This tray receives a tape cartridge, takes it 18 mm into the drive and sinks 4.8 mm. Sizes in mm, before it moves: x from the drive's middle, y from its front, z from its underside.

- Cartridge: 105.4x21.5, centred on x −12, bottom z 15, stops at y 90. It lands after sinking 4.0.
- Frame walls: 108.6 apart. Four 3 mm pins at z 20.5 carry the tray: left y 25/80, right y 25/51; lift up to 55 N.
- When down, it clears a 43 mm chuck (−14,56) and 7 mm pads (−54,95), (30,95).
- A screwdriver must reach frame screws below at (−36/12,18/75).
- Catch: 10 wide leaf under the floor, x 20.3, from y 62.5, crest y 85.
- Hold-down leaves, 8 wide: tops z 37.9, x −58.5/34.5, from y 33.
- Threading parts enter on the right: nothing above z 19 behind y 62, nothing at all beyond x 26, y 76.
- Wear dust harms tape.
- 20,000 a year.

Because it slides close to open tape, the tray is stainless 430: its sheared edges have no zinc to rub off. It is stamped and folded from 0.91 mm sheet, then tumbled.

Inside it is 106.2 mm wide, giving the cartridge 0.4 mm a side; outside, the frame leaves 0.3 mm. The pins are riveted into countersinks, flush inside, so the cartridge slides past them. When it lifts, the chuck pulls at y 38 on the tray, so the front left pin carries most: 27.5 x 42 / 55 = 21 N.

The floor's opening is 56 mm wide and ends at y 62. After 18 mm of travel the chuck's rear edge lies at y 59.5 on the tray, so 2.5 mm remains. A 9 mm hole and, at the open corner, a notch of the same radius pass the pads; two 6 mm holes admit the screwdriver to the rear screws.

Two tabs at y 90 stop the cartridge. Lips folded over it carry the hold-down leaves. On the right the wall drops to z 18.2 behind y 60, and the rear corner is cut away.

The part in FreeCAD (millimetres):

```python
"""Carrier."""

import FreeCAD as App
import Part
from FreeCAD import Vector

SIDES = (-1, 1)
SHEET = 0.91


def pair(x, y, dx=0, dy=0):
    return [(x + s * dx, y + s * dy) for s in SIDES]


SLOT_X = -12
SLOT_Z = (15, 37.6)
CARRIER_W = 106.2
CARRIER_END = 90
LOW_WALL_END = 75
REACH = 18
CARTRIDGE_H = 21.5
PAD_D = 7
PADS = [(SLOT_X, 16), *pair(SLOT_X, 95, dx=42)]
TENON_D = 2
RIVET_D = 2.9
CARRIER_PINS, CARRIER_PIN_Z = {-1: (25, 80), 1: (25, 51)}, 20.5
FRAME_SCREWS = [(SLOT_X + s * 24, y) for s in SIDES for y in (18, 75)]
LEAF_T = 0.38
CATCH_AT = (20.3, 62.5)
CATCH_W = 10
ROOF_Z = SLOT_Z[0] + CARTRIDGE_H + 1 + LEAF_T
UPRIGHT = [(a, b, 0) for a in SIDES for b in SIDES]


def block(x, y, z):
    """A box between two values on each axis."""
    size = [b - a for a, b in (x, y, z)]
    return Part.makeBox(*size, Vector(x[0], y[0], z[0]))


def span(middle, size):
    return middle - size / 2, middle + size / 2


def rounded(box, radius, corners):
    """Fillet the box edges that lie furthest in the given directions."""
    edges = [max(box.Edges, key=lambda e: e.CenterOfMass.dot(Vector(*c))) for c in corners]
    return box.makeFillet(radius, edges)


def fold(outside, inside, bends):
    """Sheet left between two blocks, bent along the selected edges."""
    outer = rounded(block(*outside), 2 * SHEET, bends)
    inner = rounded(block(*inside), SHEET, bends)
    return outer.cut(inner)


def wall_x(side, width):
    return SLOT_X + side * (width + SHEET) / 2


CARRIER_FLOOR = SLOT_Z[0] - SHEET

z, top, start, rear = SLOT_Z[0] - SHEET / 2, 33, 11, CARRIER_END - 5
left, right = (wall_x(s, CARRIER_W) for s in SIDES)

carrier = fold(
    (span(SLOT_X, CARRIER_W + 2 * SHEET), (start, rear), (CARRIER_FLOOR, top)),
    (span(SLOT_X, CARRIER_W), (start, rear), (SLOT_Z[0], top)),
    [(-1, 0, -1), (1, 0, -1)],
)
# low on the right, under the leader block
carrier = carrier.cut(block((right - SHEET / 2, right + SHEET), (60, rear), (z + 3.7, top)))
# The corner at the door is open for the leader pin
carrier = carrier.cut(
    block((CATCH_AT[0] + CATCH_W / 2 - 0.5, right + SHEET), (LOW_WALL_END, rear), (CARRIER_FLOOR, top))
)

# lips over the cartridge carry the hold-down springs
lip = fold(
    ((left - SHEET / 2, left + 11.5), (32, 44), (top, ROOF_Z + SHEET)),
    ((left + SHEET / 2, left + 11.5), (32, 44), (top, ROOF_Z)),
    [(-1, 0, 1)],
)
carrier = carrier.fuse(lip).fuse(lip.mirror(Vector(SLOT_X, 0, 0), Vector(1, 0, 0)))

for x in (-50, 4):  # tabs that stop it
    tab = fold(
        (span(x, 10), (rear, CARRIER_END + SHEET), (CARRIER_FLOOR, z + 10)),
        (span(x, 10), (rear, CARRIER_END), (SLOT_Z[0], z + 10)),
        [(0, 1, -1)],
    )
    carrier = carrier.fuse(tab)
carrier = carrier.removeSplitter()

floor = (CARRIER_FLOOR, SLOT_Z[0])
window = rounded(block(span(SLOT_X, 56), (0, 62), floor), 6, UPRIGHT)
notch = rounded(block(span(CATCH_AT[0], CATCH_W + 1), (CATCH_AT[1] + 16, CARRIER_END), floor), 1, UPRIGHT)
carrier = carrier.cut(window).cut(notch)
for x, y in FRAME_SCREWS:
    carrier = carrier.cut(Part.makeCylinder(3, SHEET, Vector(x, y, CARRIER_FLOOR)))
for x, y in PADS[1:]:
    carrier = carrier.cut(Part.makeCylinder(PAD_D / 2 + 1, SHEET, Vector(x, y - REACH, CARRIER_FLOOR)))

# Loader pins are riveted flush into countersinks on the inside of the walls
for s in SIDES:
    outward = Vector(s, 0, 0)
    for y in CARRIER_PINS[s]:
        inside = Vector(SLOT_X + s * CARRIER_W / 2, y, CARRIER_PIN_Z)
        hole = Part.makeCylinder(TENON_D / 2, SHEET, inside, outward)
        sink = Part.makeCone(RIVET_D / 2, TENON_D / 2, (RIVET_D - TENON_D) / 2, inside, outward)
        carrier = carrier.cut(hole).cut(sink)

result = carrier.removeSplitter()
Part.show(result)
```
